Two of these carry the travel drive of a robot carriage, one ahead of the motor and one behind it. Positions: x across the track from its centre, y along it from the drive's axis, z from the floor.

- On each side of the carriage hang 18 mm plates, from x = 194 to 212 mm and z = 212 to 305 mm. Their edges toward the drive are at y = ±135 mm.
- The drive's 20 mm mounting plate rests at z = 262 mm. It has 12 mm holes at x = 125.5 and 195.5 mm, y = ±117.5 mm, and must slide a little in x to set the gear mesh before it is clamped.
- The drive pushes with up to 7 kN along the track, at x = 255 mm and 62 mm below the plate, shared by the pair. The gear's 20° teeth also press the drive back toward the track's centre there, with up to 2.5 kN.
- Yearly need: 60.

Each bearer has to bridge the carriage and hold threads for the drive plate. A plain flat bar does both. It is 424 mm long, flush with the outer faces of the hanging plates, and 35 mm wide, so centred at y = 117.5 mm its side just meets their edges at 135 mm, where it is welded.

Half of 7 kN, centred between the screws and so 33.5 mm from one support of a 388 mm span, bends it sideways with 107 N m, or 18 MPa. The push acts 62 mm low, which adds 1.8 kN up or down on each bar and 11 MPa. It also acts 94.5 mm to one side of the screws' middle, which turns the plate and puts 2.8 kN along each bar, or 3 MPa. That force acts 15 mm above the bar's middle, and the teeth's 2.5 kN, 1.3 kN for each bar, acts 47 mm below it. Together they bend a bar up or down with as much as 93 N m, or 18 MPa. About 60 MPa in all, with the holes, is easy for S235.

The 30 mm depth gives long M10 threads, tapped right through at x = 125.5 and 195.5 mm. The play for setting the mesh stays in the plate's wide holes. Bright bar needs only sawing, drilling and tapping.

The part in build123d (millimetres):

```python
"""Drive bearer. Ties the hangers across the carriage and carries the track drive; the pair is welded in while screwed to a jig plate.

x runs from the track's centre, y from the bar's middle (117.5 ahead of or behind the drive's axis) and z from its top face (262 above the floor)."""

from build123d import *

BEAM_X = 340
BEAM_W = 80
SPAN = 2 * BEAM_X - BEAM_W
GUIDE_T = 16
GUIDE_FACE = SPAN / 2 - GUIDE_T
BLOCK_H = 70
RACK = 29
RACK_MODULE = 3
RACK_BACK = GUIDE_FACE - 3
TRACK_TEETH = 63
PINION_R = TRACK_TEETH * RACK_MODULE / 2
DRIVE_X = RACK_BACK - RACK + RACK_MODULE - PINION_R
DRIVE_SCREWS = (70, 235)
BEARER_W = 35
BEARER_H = 30
BLOCK_SHIM = 2
WELL_X = GUIDE_FACE - BLOCK_H - BLOCK_SHIM
UNDER = (Align.CENTER, Align.CENTER, Align.MAX)
CUT = Mode.SUBTRACT


def row(pitch, count):
    return [pitch * (k - (count - 1) / 2) for k in range(count)]


class Turned(BasePartObject):
    """A body of revolution about z from (diameter, z) corners; a third figure chamfers that corner."""

    def __init__(self, *outline, mode=Mode.ADD):
        points = []
        for k, (d, z, *edge) in enumerate(outline):
            here = Vector(d / 2, 0, z)
            beside = [Vector(n[0] / 2, 0, n[1]) for n in (outline[k - 1], outline[(k + 1) % len(outline)])]
            points += [here + (n - here).normalized() * edge[0] for n in beside] if edge else [here]
        super().__init__(Solid.revolve(Face(Wire.make_polygon(points)), 360, Axis.Z), mode=mode)


class Bore(Turned):
    """A flat-ended hole from the work face downward, with a lead-in if it takes a fit."""

    def __init__(self, d, depth, lead=0.0, above=0.0):
        mouth = [(d + 2 * lead, 0), (d, -lead)] if lead else [(d, above)]
        super().__init__((0, above), *mouth, (d, -depth), (0, -depth), mode=CUT)


with BuildPart() as bearer:
    Box(2 * WELL_X, BEARER_W, BEARER_H, align=UNDER)
    with Locations([(DRIVE_X + x, 0) for x in row(DRIVE_SCREWS[0], 2)]):
        Bore(10, BEARER_H)

result = bearer.part
```
